A pen holder for a drawing robot has a slider that floats up and down on two rods. Design the upper half of the frame that holds the rods; a matching lower half meets it.

Datum: the front face and top edge of the plastic plug behind the frame, with x forward, y across from the middle and depth measured down.
- Rods: 4 mm steel at x = 10.5, y = ±10. Their ends lie at depth 3.75, and they must hold firmly.
- Slider: x = 5 to 16.5, 30 mm wide. It rises to depth 6.5 and stops against your part.
- Lower half: its rear wall ends at depth 22.
- Plug: two shells that close sideways. Their 1.6 mm front wall has an opening 10.2 mm wide, at depths 1.9 to 5.1, with free space behind.
- The pen stands from x = 22 onward.

Forces stay below 10 N. 1,500 a year, white, handled by pupils.

The forces are small and the part shows, so it is an ABS moulding without any screws. A shelf, 6.5 mm deep overall, carries the rods and stops the slider. A rear wall runs down to the lower half at depth 22.

The rods press into 3.96 mm holes, 0.04 mm under size and 2.75 mm long, in round bosses. Elsewhere the shelf is hollowed from below to a 2 mm skin, which avoids sink marks on top. Solid corners would be simpler, but up to 4.5 mm thick beside the holes, and would show sink marks. The bosses are 7 mm across, which leaves 1.5 mm round each hole. Toward the side wall such a boss would run into it and leave 2.9 mm solid, so a slot 0.7 mm wide parts the two there, with 1 mm left on the boss and 1.2 mm on the wall. The slot is only 5 mm long, so thicker steel holds its blade in the mould at both ends. Holes that ended with the rods would leave 3.75 mm of plastic above them, so they run on to the skin, 3 mm wide, and the ledge stops the rods. At the feet of the bosses the plastic is still up to 2.5 mm thick, which may leave a faint mark on top. The rear wall is a shallow channel, a 2.2 mm web with side flanges, and stays 1 mm behind the slider.

A T-shaped lug on the back fixes it to the plug. Its neck is 10 mm wide and 3 mm high and fills the opening; its 18 mm head lies behind the wall. The plug's two shells close round it from the sides, so it can't come out while they are joined.

CAD program (build123d, mm):

```python
"""Upper frame, drawn upside down: z is the depth below the plug's top edge, and the plug's front face is at x = 74."""

import math
from build123d import *

def both(x, y):
    return [(x, y), (x, -y)]


WALL = 2
LEAD = 0.3
WRIST_LOW = -13
PLUG_Z = 15
PLUG_FRONT = 74
PLUG_TOP = 39.5
PLUG_WALL = 1.6
FRAME_FRONT, FRAME_BACK_T, SHELF_T, FRAME_SEAM, GUIDE_ROD, RODS = 91, 4, 6.5, 17.5, 4, both(84.5, 10)
GUIDE_ROD_L = 45
ROD_HOLE = GUIDE_ROD - 0.04
ROD_LOW = (WRIST_LOW + PLUG_TOP - GUIDE_ROD_L) / 2


def level(z):
    return Plane.XY.offset(z)


def outline(*corners):
    """A face through corners (x, y) or (x, y, radius)."""
    points, runs = [Vector(*c[:2]) for c in corners], []
    for k, corner in enumerate(corners):
        p, r = points[k], corner[2] if len(corner) > 2 else 0
        a, b = (points[k - 1] - p).normalized(), (points[(k + 1) % len(points)] - p).normalized()
        half = math.radians(a.get_angle(b)) / 2
        runs.append([p + a * r / math.tan(half), p + (a + b).normalized() * (r / math.sin(half) - r), p + b * r / math.tan(half)] if r else [p])
    edges = []
    for run, following in zip(runs, runs[1:] + runs[:1]):
        edges += [Edge.make_three_point_arc(*run)] if len(run) > 1 else []
        edges += [Edge.make_line(run[-1], following[0])] if (run[-1] - following[0]).length > 1e-5 else []
    face = Face(Wire(edges))
    return face if face.normal_at().Z > 0 else -face


def oblong(x0, x1, y0, y1, r=0.0):
    return outline((x0, y0, r), (x1, y0, r), (x1, y1, r), (x0, y1, r))


def centred(length, width, r, x=0.0, y=0.0):
    return oblong(x - length / 2, x + length / 2, y - width / 2, y + width / 2, r)


def disc(d, x=0.0, y=0.0):
    return Face(Wire.make_circle(d / 2, Plane((x, y, 0))))


def prism(face, z0, z1, draft=0.0, on=Plane.XY):
    """The face, true to size at z0, drawn to z1; with a draft it narrows on the way."""
    face = Pos(0, 0, z0) * face.faces()[0]
    face = face if face.normal_at().Z * (z1 - z0) > 0 else -face
    way = Vector(0, 0, z1 - z0)
    return on.location * (Solid.extrude_taper(face, way, draft) if draft else Solid.extrude(face, way))


def pad(face, z0, z1, draft=0.0, on=Plane.XY):
    add(prism(face, z0, z1, draft, on))


def pocket(face, z0, z1, draft=0.0, on=Plane.XY):
    add(prism(face, z0, z1, draft, on), mode=Mode.SUBTRACT)


def section(outside, inside=None):
    """Half the section of a round piece, from (diameter, z)."""
    back = inside[::-1] if inside else [(0, outside[-1][1]), (0, outside[0][1])]
    return Face(Wire.make_polygon([(d / 2, 0, z) for d, z in dict.fromkeys([*outside, *back])]))


def holes(spots, *steps, on=Plane.XY):
    """Round holes along z, each through the steps (diameter, z)."""
    tool = Solid.revolve(section(steps), 360, Axis.Z)
    add([on.location * Pos(*spot) * tool for spot in spots], mode=Mode.SUBTRACT)


def seat(d, mouth, floor):
    """The steps of a bore with its lead-in."""
    return (d + 2 * LEAD, mouth), (d, mouth + math.copysign(LEAD, floor - mouth)), (d, floor)


def cored(d, mouth, end, core, floor):
    """The steps of a moulded press hole: past the ledge at its end a narrower core runs on to the floor."""
    return *seat(d, mouth, end), (core, end), (core, floor)


height = PLUG_TOP - FRAME_SEAM
bore = ROD_HOLE

w, half = PLUG_WALL, PLUG_Z - 0.1
plan = lambda i: outline((PLUG_FRONT + i, i - half), (FRAME_FRONT - 2.5 - 0.4 * i, i - half), (FRAME_FRONT - i, 3 + 0.4 * i - half), (FRAME_FRONT - i, half - 3 - 0.4 * i), (FRAME_FRONT - 2.5 - 0.4 * i, half - i), (PLUG_FRONT + i, half - i))
with BuildPart() as p:
    pad(plan(0), SHELF_T, 0, 0.5)
    pad(oblong(PLUG_FRONT, PLUG_FRONT + FRAME_BACK_T, -half, half), SHELF_T, height, 0.5)
    pocket(plan(w) & oblong(PLUG_FRONT + FRAME_BACK_T, 100, -20, 20), SHELF_T, WALL, 0.5)
    pocket(oblong(PLUG_FRONT + WALL + 0.2, PLUG_FRONT + FRAME_BACK_T + 1, WALL - half, half - WALL), height, WALL, 0.5)
    for x, y in RODS:  # round bosses, each parted from the side wall by a slot
        pad(disc(7, x, y), WALL, SHELF_T, 0.5)
        pocket(centred(5, 0.7, 0, x, y + math.copysign(3.35, y)), SHELF_T, WALL, 0.5)
    holes(RODS, *cored(bore, SHELF_T, ROD_LOW - WRIST_LOW, 3, WALL))
    with BuildSketch(level(2)):  # the T-lug in the plug
        add([oblong(PLUG_FRONT - w - 0.1, PLUG_FRONT + 0.5, -5, 5), oblong(PLUG_FRONT - w - 1.7, PLUG_FRONT - w - 0.05, -9, 9)])
    extrude(amount=3)

result = p.part
```
